This is the floor of a tabletop clean-air cabinet. It ties the side walls together and carries the work surface and feet.

Datum: x = 0 at mid-width, y = 0 at the cabinet's front, z = 0 at this part's underside.

- Side walls: inner faces at x = ±323.8.
- Feet: M6 screws from below at x = ±280, y = 31 and 498. A 3 mm steel plate spreads each foot's load.
- Work surface: underside at z = 38.8, to be carried along its front between x = ±243. Two stiffeners stand on the floor behind, at y = 130 and 300.
- Rear cover: sealed with 20 mm foam against a face at y = 518; M4 screws at x = 0 and ±230, z = 12.5.
- M4 earth point at x = 160, y = 215.
- Load: 65 kg of cabinet plus 200 N; on an uneven table two diagonal feet take it, 420 N each.
- Indoor air, alcohol wiping.
- 1,000 a year.

The floor has to reach both walls, the work surface and the rear seal, so I make it a shallow pan from one piece of 1.2 mm DC01 steel, laser cut and bent, with no tools of its own. The corners stay open, so every flange bends freely. After powder coating, silicone closes the rear two, where the gap to the walls is 1.2 mm. The front two are slots 11 mm wide under the hollow pillars, too wide for a bead; they stay open, as no air has to be held there.

The side flanges are 20 mm high, enough for spot welds to the walls. The front flange rises 38.8 mm, right to the underside of the work surface, and is 486 mm wide. The rear flange is 25 mm high, so the 20 mm foam lies wholly on metal with its screws in the middle.

Thin sheet cannot hold an M6 thread, so clinch nuts are pressed in at the four feet. The rear flange takes three standoffs, which set how far the foam is squeezed. An M4 stud serves the earth lead. The threads and the stud are masked during coating.

The part in FreeCAD (millimetres):

```python
"""Base."""

import FreeCAD as App
import Part
from FreeCAD import Vector

WIDTH = 650
DEPTH = 530
FOOT_X = 280
FOOT_Y = 31
FOOT_BACK = 20
PILLAR, APRON = 80, 40
T = 1.21  # 18 gauge sheet, bent at a radius of one thickness
BEND = 2 * T
LAP = 20
RIM = 25
HALF, INNER = WIDTH / 2, WIDTH / 2 - PILLAR
BACK = DEPTH - 12
REBATE_Y = 27
GUIDE_W = 17
SIDES = (-1, 1)
FEET = [(s * FOOT_X, y) for s in SIDES for y in (FOOT_Y, BACK - FOOT_BACK)]
REAR_LOW = [(x, RIM / 2) for x in (-230, 0, 230)]
BASE_EARTH = (160, 215)
POST_D = 7.1  # M4 and M5 standoffs
SHANK = {"Clinch nut M6": 8.7, "Stud M4": 4, "Cover standoff": POST_D}


def block(width, depth, height, y, z=0):
    """A box centred across the cabinet, from y backwards and from z upwards."""
    return Part.makeBox(width, depth, height, Vector(-width / 2, y, z))


def round_bottom(box, sides, radius):
    """Fillet the bottom edges of a box that lie towards the given sides."""
    edges = []
    for edge in box.Edges:
        offset = edge.CenterOfMass - box.CenterOfMass
        if offset.z < -0.1 and any(offset.dot(side) > 0.1 for side in sides):
            edges.append(edge)
    return box.makeFillet(radius, edges)


def fold(outside, inside, bends):
    """Sheet left between two blocks, with its bends rounded."""
    return round_bottom(outside, bends, BEND).cut(round_bottom(inside, bends, T))


x, front = HALF - T, REBATE_Y - GUIDE_W
length = BACK - front - 2 * BEND
floor = fold(
    block(2 * x, length, LAP, front + BEND),
    block(2 * (x - T), length, LAP - T, front + BEND, T),
    [Vector(s, 0, 0) for s in SIDES],
)

rear_w = 2 * (HALF - RIM)
rear = fold(
    block(rear_w, LAP, RIM, BACK - LAP),
    block(rear_w, LAP - T, RIM - T, BACK - LAP, T),
    [Vector(0, 1, 0)],
)

# carries the worktop's front
apron_w = 2 * (INNER - 2)
apron = fold(
    block(apron_w, LAP, APRON - T, front),
    block(apron_w, LAP - T, APRON - 2 * T, front + T, T),
    [Vector(0, -1, 0)],
)

foot_holes = [Part.makeCylinder(SHANK["Clinch nut M6"] / 2, T, Vector(x, y, 0)) for x, y in FEET]
earth_hole = Part.makeCylinder(SHANK["Stud M4"] / 2, T, Vector(*BASE_EARTH, 0))
cover_holes = [
    Part.makeCylinder(SHANK["Cover standoff"] / 2, T, Vector(x, BACK, z), Vector(0, -1, 0))
    for x, z in REAR_LOW
]

result = floor.fuse(rear).fuse(apron).removeSplitter()
result = result.cut(foot_holes + [earth_hole] + cover_holes)
Part.show(result)
```
